- Half of the housing round a magnet assembly on the side of an ion pump. It hides the magnets and protects them from knocks. A second half closes the housing.
- Datum: the pump's vertical axis, mid-height and vertical mid-plane.
- Magnet yoke: its flat side is 69 mm from the mid-plane and its end 145 mm from the axis, with a 22 mm radius between them. It has two M4 threads in the flat side, 98 mm from the axis, 116.5 mm above and below the middle. Their mouths are countersunk at 90° to 5.4 mm.
- End plates: steel, 2 mm thick, at top and bottom, with outer faces 255 mm apart. They reach from 60 to 145 mm from the axis and have 13 mm corner radii. They come off together with this part.
- The other half meets this one at the mid-plane.
- The column's face plate ends 59 mm from the axis and must not be touched.
- No screw head may stand out.
- It stays on in bakes at 300 °C, in room air.
- Make 600 a year.

At 600 a year a bent sheet is enough, and a drawn shell would need a die. The cover is 2 mm DC01, laser cut and bent once to an L, 255 mm high. The end plates are welded to it, and it is then painted black with a heat-proof paint, since it stays on in the bake.

The broad side is 87 mm wide. It starts 60 mm from the axis, which leaves 1 mm to the face plate, and lies flat on the yoke. The other leg stops 0.5 mm short of the mid-plane, to leave a gap for the second half.

The bend has a 13 mm inner radius. It follows the corners of the end plates and stays clear of the yoke's rounder 22 mm corner.

Two countersunk M4 screws hold it. Their heads are 8.96 mm across, and over a usual 4.5 mm hole the cone would be 2.2 mm deep, more than the sheet. With a 5.6 mm hole it is 1.7 mm deep and leaves a 0.3 mm land. The head itself is 2.5 mm deep, and its last 0.5 mm, under 5 mm across, sinks into the countersunk mouth of the yoke's thread.

CAD program (FreeCAD, mm):

```python
"""Cover, lying on its broad side.

x runs up the pump from mid-height, y outwards from 60 mm off the pump's axis,
z inwards from the outer face, which is 71 mm off the mid-plane.
"""

import math

import FreeCAD as App
import Part
from FreeCAD import Vector

HEIGHT = 255
COLUMN_W = 118
PUMP_W, HOUSING_D, HOUSING_R = 294, 142, 15
SHEET = 2
GAP = 0.5  # between bent or welded pieces
COVER_SCREW_X, COVER_SCREW_PITCH = 98, 233
COVER_X = COLUMN_W / 2 + 2 * GAP
COVER_W, COVER_D = PUMP_W / 2 - COVER_X, HOUSING_D / 2 - GAP
SUNK_HEAD = {3: 6.72, 4: 8.96, 5: 11.2}  # ISO 10642
SUNK_HOLE = {3: 3.4, 4: 5.6, 5: 7.8}  # leaves a land under the head in 2 mm sheet

COVER_SCREWS = [Vector(end * COVER_SCREW_PITCH / 2, COVER_SCREW_X - COVER_X, 0) for end in (-1, 1)]


def bend(r):
    """The quarter arc of radius r at the bend, from the back to the side."""
    x, y, z = -HEIGHT / 2, COVER_W - HOUSING_R, HOUSING_R
    d = r * math.sqrt(0.5)
    return Part.Arc(Vector(x, y, z - r), Vector(x, y + d, z - d), Vector(x, y + r, z)).toShape()


outer = bend(HOUSING_R)
inner = bend(HOUSING_R - SHEET)

# The section of the bent sheet, its back on z = 0
x = -HEIGHT / 2
back = Part.makePolygon([
    Vector(x, COVER_W - HOUSING_R, SHEET),
    Vector(x, 0, SHEET),
    Vector(x, 0, 0),
    Vector(x, COVER_W - HOUSING_R, 0),
])
side = Part.makePolygon([
    Vector(x, COVER_W, HOUSING_R),
    Vector(x, COVER_W, COVER_D),
    Vector(x, COVER_W - SHEET, COVER_D),
    Vector(x, COVER_W - SHEET, HOUSING_R),
])
profile = Part.Face(Part.Wire(back.Edges + [outer] + side.Edges + [inner]))
part = profile.extrude(Vector(HEIGHT, 0, 0))

# Countersunk from below, at 90 degrees
hole_r, head_r = SUNK_HOLE[4] / 2, SUNK_HEAD[4] / 2
for place in COVER_SCREWS:
    part = part.cut(Part.makeCone(head_r, hole_r, head_r - hole_r, place))
    part = part.cut(Part.makeCylinder(hole_r, 2 * SHEET, place))

result = part
Part.show(result)
```
